An over-centre spring snaps the shaft of a 6 kV hand switch into its end positions. Its fixed end needs an anchor on the switch's side plate, and that anchor is your part.

The side plate is 4 mm steel with a 16.2 mm hole. Taking the plate's inner face as zero, the spring pulls in a plane 58 mm outward, square to the anchor's axis. Nothing may stand out on the inner side. The spring ends in a closed loop of 4 mm wire, 18 mm inside, which must be put on from the free end.

The pull is greatest at mid-throw: 4.45 N/mm x 102 mm of stretch = 454 N. During each throw its direction swings by about 12° to either side, and the loop must neither climb off nor slide along.

Conditions are damp outdoor air from -45 to +40 °C. There are four per station, 240 a year.

The spring pulls 54 mm outside the plate's outer face, so bending there decides: 454 x 54 = 24.5 N m. A 16 mm pin has a modulus of 402 mm³ and sees 61 MPa, well within mild steel S235. It also still passes through the 18 mm loop.

The pin is a length of round bar, 73 mm long, faced and grooved on the lathe. It sits flush with the plate's inner face and is welded in, then painted with the switch frame.

The groove for the loop is 5 mm wide and 8 mm in diameter, centred 58 mm from the inner end. It is 4 mm deep, so the 4 mm wire lies wholly within it and cannot climb out as the pull swings. Such a deep cut is harmless here, because the moment has almost run out: 454 x 2.5 / 50 = 23 MPa at the groove's edge. Beyond it, 12 mm of full diameter remain as a shoulder.

CAD program (FreeCAD, mm):

```python
"""Anchor pin."""

import FreeCAD as App
import Part
from FreeCAD import Vector

PIN_CHAMFER = 0.5
CHEEK_X = 370
ANCHOR_D = 16
SPRING_X = 428
HOOK_GROOVE_D, HOOK_GROOVE_W = 8, 5


def ring(outer, inner, start, end):
    base = Vector(0, 0, start)
    return Part.makeCylinder(outer / 2, end - start, base).cut(Part.makeCylinder(inner / 2, end - start, base))


ANCHOR_HOOK = SPRING_X - CHEEK_X
d = ANCHOR_D
length = ANCHOR_HOOK + 15
hook = ANCHOR_HOOK

part = Part.makeCylinder(d / 2, length)
top_edges = [e for e in part.Edges if abs(e.CenterOfMass.z - length) < 1e-4]
part = part.makeChamfer(PIN_CHAMFER, top_edges)
part = part.cut(ring(d + 2, HOOK_GROOVE_D, hook - HOOK_GROOVE_W / 2, hook + HOOK_GROOVE_W / 2))

result = part
Part.show(result)
```
